Everything in a robot's nodding head hangs on this frame. The datum is the tilt axis, midway across; the head's own upright leans back 12° when it looks level.

In true upright: an eye board on four screws, 44 x 34 apart, its back 70.3 forward, the middle of the screws 52.5 up; a camera on two screws 22 apart, 65.7 forward, 84.5 up. Both face level.

In the leaning frame: a light board at height 84, four screws 34 x 36 apart, centred 31 forward; shell bosses at x ±35, 27 forward, 14 down, and x ±12, 22.3 back, 13 up.

The frame straddles a bracket with thrust faces at 25.25 right and 28.85 left, on a pin of 4 mm, 3 at its left end. A gear sector on the right, from x 31.5 to 35.5, drives it with up to 0.35 N m. Its motor lies across the bracket, 28 above the pin in true upright, and goes in from the left. The motor's screw heads and a clutch 9.5 across stand in the plane of the frame's right wall, while the head nods from 15° down to 25° up. A balance spring hooks on above, at the left.

A 50 N push on the shell's forehead must not reach the camera, which starts 1.3 behind the lens ring. 2,000 a year.

A box open below and behind fits over the bracket and gives every board a wall to stand on. It is moulded in PC-ABS with 2 mm walls, and windows in the sides and front let leads and fingers through. The left one also lets the motor in, and the right one clears its screws and clutch: at 15° down the nearest screw head is 1.4 from the window's back edge. Its two side walls run down as ears on the pin, with 0.15 mm of play at each thrust face.

For the push, two blades reach forward beside the camera and end 0.2 behind the shell. They take 25 N each, under 2 MPa in compression, long before the lens ring has moved 1.3.

A boss on the right ear keys the sector, so its screw carries no torque.

Eye board and camera look level while the frame is drawn along its 12° lean. Their bosses are moulded square to the front wall and end in the boards' planes. The pilot holes, 1.7 across and 6.2 deep, lie askew to the slides and are drilled in a jig. Collars at the front lugs sit over the shell's bosses and locate it.

The part in FreeCAD (millimetres):

```python
"""Head frame."""

import math

import FreeCAD as App
import Part
from FreeCAD import Vector

WALL = 2
THIN = 2
HEAD = ((166.5, 17, 40, -46, 10, 45, 3.5, 3.8, 0),
        (166.5, 17, 46.5, -52, 10, 51, 3.5, 3.8, 0),
        (172, 15.5, 48.5, -54, 8, 52, 3.5, 3.8, 0.5),
        (194, 9, 56, -63, 1, 56, 3.4, 3.6, 3),
        (237, 0, 65, -64, -7, 64, 3.1, 3.5, 9),
        (265, -9, 69, -57.5, -13, 70, 2.6, 3.5, 15))
ROUND = [k * math.pi / 20 for k in range(40)]
DRAFT = 1
CORNER_R = WALL / 2
LENS_Z = 265
EYE_Z = 233
BOSS, PILOT, CLEAR = 5.4, 2, 2.8  # for thread-forming screws of 2.5
SMALL_BOSS = 4.8
SMALL_PILOT = 1.7
DRILLED = 6.2
PIVOT_Y, PIVOT_Z = 16.5, 180.5
LEADS_W = 4.2
TIE_W = 2.5
EAR_R, EAR_L, EAR_BOSS_X = 25.4, -29, 28  # inner faces of the frame's ears; the end of the right one's boss
SECTOR_X, SECTOR_B, SECTOR_HUB, SECTOR_SCREW = 31.5, 4, 8, (-8, 7)
PIN_D = 4
PIN_NOSE_D = 3
SPRING_X = -22.8
SPRING_HOOK_Y = 9
HEAD_LEAN = 12  # the head's mouldings are drawn along a line that leans back so far; their origin is the pivot
FRAME_FRONT, FRAME_BACK, FRAME_CHIN, FRAME_TOP, FRAME_DRAFT = -70, 12, 14, 78, 0.7
LUG_SCREWS, LUG_Z = ((35, -27), (-35, -27)), -14
FRAME_WINDOWS, TIE_Z = ((-9, 33, 36, 48), (-48, 45, 24, 44)), 21  # middle, width and height; the tie on its front wall
BAR_SCREWS, BAR_Z = ((12, 22.3), (-12, 22.3)), 13
CROWN_Y = -31
CROWN_BOARD_Z = 84
CROWN_SCREWS = [(x, CROWN_Y + y) for x in (-17, 17) for y in (-18, 18)]
FACE_Y = -53.8
FACE_SCREWS = (44, 34)
CAMERA_Y = -49.2
CAMERA_SCREWS = 22
BUMPER_X, BUMPER_Z, BUMPER, BUMPER_GAP = 17.5, 64.5, (7, 3), 0.2


def pos(x, y, z):
    return App.Placement(Vector(x, y, z), App.Rotation())


def put(shape, at):
    return shape.transformed(at.toMatrix())


HEAD_AT = App.Placement(Vector(0, PIVOT_Y, PIVOT_Z), App.Rotation(Vector(1, 0, 0), -HEAD_LEAN))
LEVEL = HEAD_AT.inverse()  # the robot's frame, seen from the head's
FORWARD = App.Placement(Vector(0, 0, 0), App.Rotation(Vector(1, 0, 0), 90))
OVER = App.Placement(Vector(0, 0, 0), App.Rotation(Vector(1, 0, 0), 180))
SIDEWAYS = App.Placement(Vector(0, 0, 0), App.Rotation(Vector(1, 1, 1), 120))  # x runs along y, y up, z along x


def tan(degrees):
    return math.tan(math.radians(degrees))


def across(x):
    """On the tilt axis: z runs along the axis, y up."""
    return pos(x, PIVOT_Y, PIVOT_Z) * SIDEWAYS


SECTOR_SEAT_AT = across(SECTOR_X + SECTOR_B - THIN) * pos(*SECTOR_SCREW, 0)


def faired(rows, u):
    """The row at u, 0 to 1, of the B-spline that the rows control."""
    degree = min(3, len(rows) - 1)
    spans = len(rows) - degree
    knots = [0] * degree + [k / spans for k in range(spans + 1)] + [1] * degree
    first = min(max(int(u * spans), 0), spans - 1)
    mix = list(rows[first:first + degree + 1])
    for level in range(1, degree + 1):
        for j in range(degree, level - 1, -1):
            share = (u - knots[first + j]) / (knots[first + j + 1 + degree - level] - knots[first + j])
            mix[j] = [a + (b - a) * share for a, b in zip(mix[j - 1], mix[j])]
    return mix[degree]


def on_row(row, turn):
    z, slope, half, front, widest, back, n_front, n_back, arch = row
    sin, cos = math.sin(turn), math.cos(turn)
    n = n_back if cos > 0 else n_front
    reach = (abs(sin) ** n + abs(cos) ** n) ** (-1 / n)
    y = widest + (back - widest if cos > 0 else widest - front) * reach * cos
    return Vector(half * reach * sin, y, z + y * tan(slope) + arch * max(-reach * cos, 0) ** 3)


def ring(points):
    curve = Part.BSplineCurve()
    curve.interpolate(Points=points, PeriodicFlag=True, Parameters=[float(k) for k in range(len(points) + 1)])
    return Part.Wire([curve.toShape()])


def skin(rows, wall, above, at, count=25):
    """The solid inside the rows, less a wall. It runs straight on to the height above, in the frame at."""
    rings = []
    for k in range(count):
        row, before, after = [faired(rows, k / (count - 1) + step) for step in (0, -1e-4, 1e-4)]
        points = []
        for turn in ROUND:
            normal = (on_row(after, turn) - on_row(before, turn)).cross(on_row(row, turn + 1e-3) - on_row(row, turn - 1e-3))
            normal.normalize()
            points.append(on_row(row, turn) - normal * wall)
        if k == 0:  # a closed end is flat
            lift = sum(p.z - p.y * tan(row[1]) for p in points) / len(points)
            points = [Vector(p.x, p.y, lift + p.y * tan(row[1])) for p in points]
        rings.append([at.multVec(p) for p in points])
    runs = [(p, p - q, (above - p.z) / (p.z - q.z)) for p, q in zip(rings[-1], rings[-2])]
    n = math.ceil(min(steps for _, _, steps in runs))
    rings += [[p + step * (k + (steps - n) * (k / n) ** 2) for p, step, steps in runs] for k in range(1, n + 1)]
    return Part.makeLoft([ring(points) for points in rings], True, False, False, 8)


def post(d, height, draft=DRAFT):
    """A boss or core pin that stands on z = 0 and is d across at its tip."""
    return Part.makeCone(d / 2 + height * tan(draft), d / 2, height)


def rod(d, z0, z1):
    return Part.makeCylinder(d / 2, z1 - z0, Vector(0, 0, z0))


def pilot(d, depth):
    """A drafted hole that is d across at z = 0 and goes down from there."""
    return put(Part.makeCone(d / 2, d / 2 - depth * tan(0.6), depth), OVER)


def pad(size, thickness):
    """A sheet on z = 0: its width, height and corner radius."""
    width, height, radius = size
    sheet = Part.makeBox(width, height, thickness, Vector(-width / 2, -height / 2, 0))
    return sheet.makeFillet(radius, [e for e in sheet.Edges if abs(e.CenterOfMass.z - thickness / 2) < 1e-6])


def drafted_block(x0, y0, x1, y1, z, height, draft):
    """A block that narrows upward from z."""
    wires = []
    for rise in (0, height):
        d = rise * tan(draft)
        wires.append(Part.makePolygon([Vector(x0 + d, y0 + d, z + rise), Vector(x1 - d, y0 + d, z + rise),
                                       Vector(x1 - d, y1 - d, z + rise), Vector(x0 + d, y1 - d, z + rise),
                                       Vector(x0 + d, y0 + d, z + rise)]))
    return Part.makeLoft(wires, True, True)


def drafted_slot(length, width, depth):
    """A blade, long in y, that goes down from z = 0 and widens on its way."""
    h = (length - width) / 2
    wires = []
    for z in (-depth, 0):
        r = width / 2 - z * tan(0.6)
        wires.append(Part.Wire([
            Part.LineSegment(Vector(r, -h, z), Vector(r, h, z)).toShape(),
            Part.Arc(Vector(r, h, z), Vector(0, h + r, z), Vector(-r, h, z)).toShape(),
            Part.LineSegment(Vector(-r, h, z), Vector(-r, -h, z)).toShape(),
            Part.Arc(Vector(-r, -h, z), Vector(0, -h - r, z), Vector(r, -h, z)).toShape()]))
    return Part.makeLoft(wires, True, True)


def board_screws():
    """Where the face board and the camera are screwed on: z points forward."""
    face = [pos(x * FACE_SCREWS[0] / 2, FACE_Y, EYE_Z + z * FACE_SCREWS[1] / 2) * FORWARD for x in (-1, 1) for z in (-1, 1)]
    return face, [pos(x * CAMERA_SCREWS / 2, CAMERA_Y, LENS_Z) * FORWARD for x in (-1, 1)]


def frame_box(wall, top):
    """The frame's outside, or its room; it narrows upward."""
    spread = 20 * tan(FRAME_DRAFT) + THIN + 0.04 - wall
    box = drafted_block(EAR_L - spread, FRAME_FRONT + THIN - spread, EAR_R + spread, 50, -20, top + 20, FRAME_DRAFT)
    edges = [e for e in box.Edges if e.CenterOfMass.z > 0 and e.CenterOfMass.y < FRAME_BACK]
    return box.makeFillet(CORNER_R + THIN - wall, edges)


def frame_windows():
    return [put(pad((width, height, 6), 90), SIDEWAYS * pos(y, z, -45)) for y, z, width, height in FRAME_WINDOWS]


def plug_window():
    """In the frame's front wall, behind the plugs of the face board and the camera."""
    return put(pad((14, 42, 4), 15), pos(0, FRAME_FRONT + 10, 50.5) * FORWARD)


def board_boss(seat):
    """Stands square to the frame's front wall, and ends in the plane of its board."""
    foot = seat.Base + Vector(0, -1, 0.7)
    boss = put(drafted_slot(5.8, SMALL_BOSS - 0.4, 18), pos(foot.x, foot.y, foot.z) * FORWARD)
    return boss.cut(put(Part.makeBox(20, 20, 5, Vector(-10, -10, 0)), seat))


def board_seats():
    face, camera = board_screws()
    return [LEVEL * at for at in face + camera]


def bumpers():
    """Two blades beside the camera. A push on the forehead ends on them, before the lens ring reaches the camera."""
    room = skin(HEAD, WALL + BUMPER_GAP, 120, LEVEL)
    blade = drafted_slot(BUMPER[0], BUMPER[1] - 0.6, 30)
    return [put(blade, pos(x, FRAME_FRONT - 28, BUMPER_Z) * FORWARD).common(room) for x in (-BUMPER_X, BUMPER_X)]


def frame_moulding():
    bar_front, bar_back, sector_boss = BAR_SCREWS[0][1] - 4.3, BAR_SCREWS[0][1] + 4.3, SECTOR_X + SECTOR_B - THIN - EAR_R - 1
    # the lower edge follows the head's floor
    side = [(FRAME_FRONT - 2, FRAME_CHIN), (FRAME_FRONT + 5, FRAME_CHIN), (-41, LUG_Z), (-14.5, LUG_Z), (12, 0.7), (bar_front, BAR_Z), (bar_back, BAR_Z), (bar_back, BAR_Z + 9),
            (bar_front - 0.5, BAR_Z + 15), (FRAME_BACK, FRAME_TOP), (FRAME_FRONT - 2, FRAME_TOP)]
    outline = Part.makePolygon([Vector(-45, y, z) for y, z in side + side[:1]])
    frame = frame_box(0, FRAME_TOP).common(Part.Face(outline).extrude(Vector(90, 0, 0)))
    frame = frame.fuse([board_boss(seat) for seat in board_seats()] + bumpers()).removeSplitter()
    frame = frame.cut(frame_box(THIN, FRAME_TOP - THIN))
    frame = frame.cut(frame_windows() + [plug_window()])

    # slots of the leads' tie
    tie_slot = pad((1.6, TIE_W + 1.2, 0.4), 4 * THIN)
    tie_x = (LEADS_W + 1.6) / 2
    frame = frame.cut([put(tie_slot, pos(x, FRAME_FRONT + 2 * THIN, TIE_Z) * FORWARD) for x in (-tie_x, tie_x)])

    bar = Part.makeBox(EAR_R - EAR_L + 1, bar_back - bar_front, THIN, Vector(EAR_L - 0.5, bar_front, BAR_Z))
    # the bar's rib
    rib = drafted_block(EAR_L - 0.5, bar_back - 1.6, EAR_R + 0.5, bar_back - 0.1, BAR_Z + THIN, 6, DRAFT)
    frame = frame.fuse([bar, rib]).removeSplitter()

    lugs = []
    for (x, y), root in zip(LUG_SCREWS, (EAR_R + 1, EAR_L - 1)):
        lugs.append(Part.makeCylinder(4.4, THIN, Vector(x, y, LUG_Z)))
        lugs.append(Part.makeBox(abs(x - root), 8.8, THIN, Vector(min(x, root), y - 4.4, LUG_Z)))
    frame = frame.fuse(lugs).removeSplitter()

    # collars that sit over the shell's bosses
    collars = [pos(x, y, LUG_Z) * OVER for x, y in LUG_SCREWS]
    frame = frame.fuse([put(post(BOSS + 3, 1.5), at) for at in collars]).removeSplitter()
    frame = frame.cut([put(rod(BOSS + 0.3, 0, 2), at) for at in collars])
    holes = [pos(x, y, LUG_Z) for x, y in LUG_SCREWS] + [pos(x, y, BAR_Z) for x, y in BAR_SCREWS]
    frame = frame.cut([put(rod(CLEAR, 0, THIN), at) for at in holes])

    frame = frame.fuse(put(rod(SECTOR_HUB, EAR_R + 1, EAR_BOSS_X), SIDEWAYS)).removeSplitter()
    frame = frame.cut([put(rod(PIN_D + 0.05, 0, EAR_BOSS_X), SIDEWAYS), put(rod(PIN_NOSE_D + 0.05, EAR_L - 4, 0), SIDEWAYS)])
    frame = frame.cut(put(Part.makeCone(PIN_D / 2, PIN_D / 2 + 0.5, 0.5), SIDEWAYS * pos(0, 0, EAR_BOSS_X - 0.5)))

    # this boss keys the sector
    seat = LEVEL * SECTOR_SEAT_AT
    frame = frame.fuse(put(post(BOSS, sector_boss), seat * pos(0, 0, -sector_boss))).removeSplitter()
    frame = frame.cut(put(pilot(PILOT, 6.8), seat))

    frame = frame.fuse([put(post(BOSS, CROWN_BOARD_Z - FRAME_TOP), pos(x, y, FRAME_TOP)) for x, y in CROWN_SCREWS]).removeSplitter()
    frame = frame.cut([put(pilot(PILOT, 10), pos(x, y, CROWN_BOARD_Z)) for x, y in CROWN_SCREWS])
    return frame.cut([put(pad((22, 50, 5), THIN), pos(0, CROWN_Y, FRAME_TOP - THIN)),
                      Part.makeCylinder(1, THIN, Vector(SPRING_X, SPRING_HOOK_Y, FRAME_TOP - THIN))])


frame = frame_moulding()
for seat in board_seats():  # they lie askew to the mould's slides, and are drilled
    frame = frame.cut(put(rod(SMALL_PILOT, -DRILLED, 0), seat))
    tip = Part.makeCone(SMALL_PILOT / 2, 0, SMALL_PILOT / 2 / tan(59))
    frame = frame.cut(put(tip, seat * pos(0, 0, -DRILLED) * OVER))

result = frame.removeSplitter()
Part.show(result)
```
